A small rubber track on a tracked robot's climbing lever needs a wheel at its free end. The wheel is not driven.

- Axle: fixed steel journal, 5.95 mm diameter, from a shoulder at 0 to 27.5 mm. A 9 mm washer and a screw head close its end, together 2.45 mm high.
- Track: 30 mm wide, from 0 to 30 mm, with its inner face at 22 mm radius. The band is 3 mm thick and its cleats stand 1.5 mm higher.
- Track holes: one row along each edge, starting 2 mm in. Each hole is 3.8 mm wide and 3.5 mm long; the pitch is 6.64 mm, measured 1.25 mm outside the inner face.
- A central rib, 4 mm wide, stands 3 mm inward from the track.
- Load: 30 N across the axle, at walking pace or slower.
- Dry paving, some grit.
- Ten a year; low mass matters.

The track fixes the rim: 2π × 23.25 / 6.64 gives 22 teeth. They stand in two rows, 3 mm wide in the 3.8 mm holes. Their tips at 25.5 mm radius stay 1 mm below the cleats' tops.

At ten a year I print the wheel in PA12 powder, which needs no mould and allows its hollow form. Two rims, each 7 mm wide and 2 mm thick, leave 15.6 mm between them for the track's rib. Thin discs join them to a 13 mm hub, and eleven windows save mass.

The bore is 6.3 mm as printed. Pressure is only 30 / (6 × 27) = 0.2 MPa, so nylon can run on the steel journal without a bush. The wheel is 29.6 mm wide, just inside the track. A recess 10 mm across and 2.5 mm deep takes the washer and screw head, and leaves a 27.1 mm hub with 0.4 mm of end play.

The model, in FreeCAD:

```python
"""Tip wheel."""

import math
import FreeCAD as App
import Part
from FreeCAD import Vector


def polar(radius, angle):
    return radius * math.cos(math.radians(angle)), radius * math.sin(math.radians(angle))


WHEEL_R = 22
TRACK_W = 30
TRACK_EDGE = 2
TEETH, TOOTH_R, TOOTH_W, WINDOWS = 22, 25.5, 3, 11
SPROCKET_W, HUB_RECESS = TRACK_W - 0.4, 2.5
SHAFT_D = 6


def outline(*corners):
    """A closed outline through corners (x, y, radius), rounded at each."""
    runs = []
    for before, here, after in zip(corners[-1:] + corners[:-1], corners, corners[1:] + corners[:1]):
        p, radius = Vector(here[0], here[1], 0), here[2]
        u = (Vector(before[0], before[1], 0) - p).normalize()
        v = (Vector(after[0], after[1], 0) - p).normalize()
        half = u.getAngle(v) / 2
        back = radius / math.tan(half)
        middle = (u + v).normalize() * (radius / math.sin(half) - radius)
        runs.append([p + u * back, p + middle, p + v * back])
    edges = []
    for run, following in zip(runs, runs[1:] + runs[:1]):
        edges.append(Part.Arc(*run).toShape())
        edges.append(Part.makeLine(run[-1], following[0]))
    return Part.Face(Part.Wire(edges))


bore = SHAFT_D + 0.3

step, hub, rim_w = 360 / TEETH, 6.5, 7
points = [Vector(*polar(r, step * k + math.degrees(side / r)), TRACK_EDGE + 0.2) for k in range(TEETH)
          for r, side in ((WHEEL_R - 0.5, -1.3), (TOOTH_R, -0.6), (TOOTH_R, 0.6), (WHEEL_R - 0.5, 1.3))]
teeth = Part.Face(Part.makePolygon(points + points[:1])).extrude(Vector(0, 0, TOOTH_W))
windows = [outline((*polar(10, a - 6.5), 0.6), (*polar(17.5, a - 10.5), 1), (*polar(17.5, a + 10.5), 1), (*polar(10, a + 6.5), 0.6))
           for a in (360 * k / WINDOWS for k in range(WINDOWS))]

# One toothed rim with its 2 mm web, and its mirror image at the other end
rim = Part.makeCylinder(WHEEL_R, rim_w).fuse(teeth)
rim = rim.cut(Part.makeCylinder(WHEEL_R - 2, rim_w, Vector(0, 0, 2)))
other_rim = rim.mirror(Vector(0, 0, SPROCKET_W / 2), Vector(0, 0, 1))

wheel = Part.makeCylinder(hub, SPROCKET_W).multiFuse([rim, other_rim]).removeSplitter()
wheel = wheel.cut([window.extrude(Vector(0, 0, SPROCKET_W)) for window in windows])
wheel = wheel.cut(Part.makeCylinder(5, HUB_RECESS, Vector(0, 0, SPROCKET_W - HUB_RECESS)))
wheel = wheel.cut(Part.makeCylinder(bore / 2, SPROCKET_W))

result = wheel.removeSplitter()
Part.show(result)
```
